Needed: the piece between a robot arm's roll reducer and its hollow forearm. It turns with both. Datum: the end face of the reducer's output hub, on the roll axis.

- Reducer hub: 170 mm diameter, free to be gripped over its last 4 mm. Eight M12 threads on a 135 mm circle; a 10 mm dowel on the same circle, midway between two of them, stands 10 mm proud.
- Forearm: its flange face lies 25 mm beyond the datum. Flange 240 mm across, spigot 176 mm and 4 mm long, bored 158 mm, twelve M10 screws on a 214 mm circle reaching 23 mm past the flange face.
- A 35 mm drive tube spins through the centre.
- Load: 3 kN m bending, twice that in a hard stop; 2.4 kN m peak torque.
- The forearm must run true to the roll axis. One per arm, 12 a year.

Everything here is concentric, so this is a turned disc, 240 mm across and 29 mm high, in 6061-T6 to keep weight off the arm. Both centring recesses are turned to the same axis: 170 mm and 4 deep over the reducer's hub, 176 mm and 5 deep for the forearm's spigot.

Between them stays a 20 mm web. Eight M12 screws clamp it to the hub; a hard stop's 6 kN m puts 4 × 6000 / (8 × 0.135) = 22 kN on the worst one, well inside its preload. The reamed dowel hole fixes the angle.

The M10 threads sit outside the recesses, where the full 29 mm height remains. The screws engage 23 mm, or 2.3 diameters, which aluminium wants. A 50 mm bore clears the spinning tube by 7.5 mm all round.

The part in CadQuery (millimetres):

```python
"""Roll adapter. The datum, the hub's end face, lies at z = 4; z = 0 is the rim's face toward the reducer, and z points to the forearm."""

import cadquery as cq

CLEAR = {3: 3.4, 4: 4.5, 5: 5.5, 6: 6.6, 8: 9, 10: 11, 12: 13.5, 16: 17.5, 20: 22}  # ISO 273 clearance holes
ROLL_GEAR = dict(high=45, hub=170, out=(8, 135, 12))
REGISTER = 4
LINK_DOWEL = dict(d=10)  # one clocks each link on its reducer, so that the encoders' zero outlasts a repair
REAM = 0.01  # a dowel's hole is this much over its size
ELBOW = dict(front=420)
TUBE = dict(start=490, pilot=176, rear=(12, 214, 10))


def bolt_circle(body, pattern, d):
    """Drills a bolt circle, with its first hole half a pitch from +x."""
    count, pcd = pattern[:2]
    return body.polarArray(pcd / 2, 180 / count, 360, count).hole(d)


def roll_adapter_profile():
    top = TUBE["start"] - ELBOW["front"] - ROLL_GEAR["high"] + REGISTER
    r, seat = ROLL_GEAR["hub"] / 2, TUBE["pilot"] / 2
    return [(r + 1, 0), (119, 0), (120, 1), (120, top), (seat + 1, top), (seat, top - 1), (seat, top - 5), (25, top - 5), (25, REGISTER), (r, REGISTER), (r, 1)]


adapter = (
    cq.Workplane("XZ")
    .polyline(roll_adapter_profile())
    .close()
    .revolve(360, (0, 0, 0), (0, 1, 0))
    .faces(">Z")
    .workplane(origin=(0, 0, 0))
)
adapter = bolt_circle(adapter, ROLL_GEAR["out"], CLEAR[12])
# The dowel's hole, between two screws of a reducer's output
adapter = adapter.pushPoints([(ROLL_GEAR["out"][1] / 2, 0)]).hole(LINK_DOWEL["d"] + REAM)
adapter = bolt_circle(adapter, TUBE["rear"], TUBE["rear"][2])

result = adapter
```
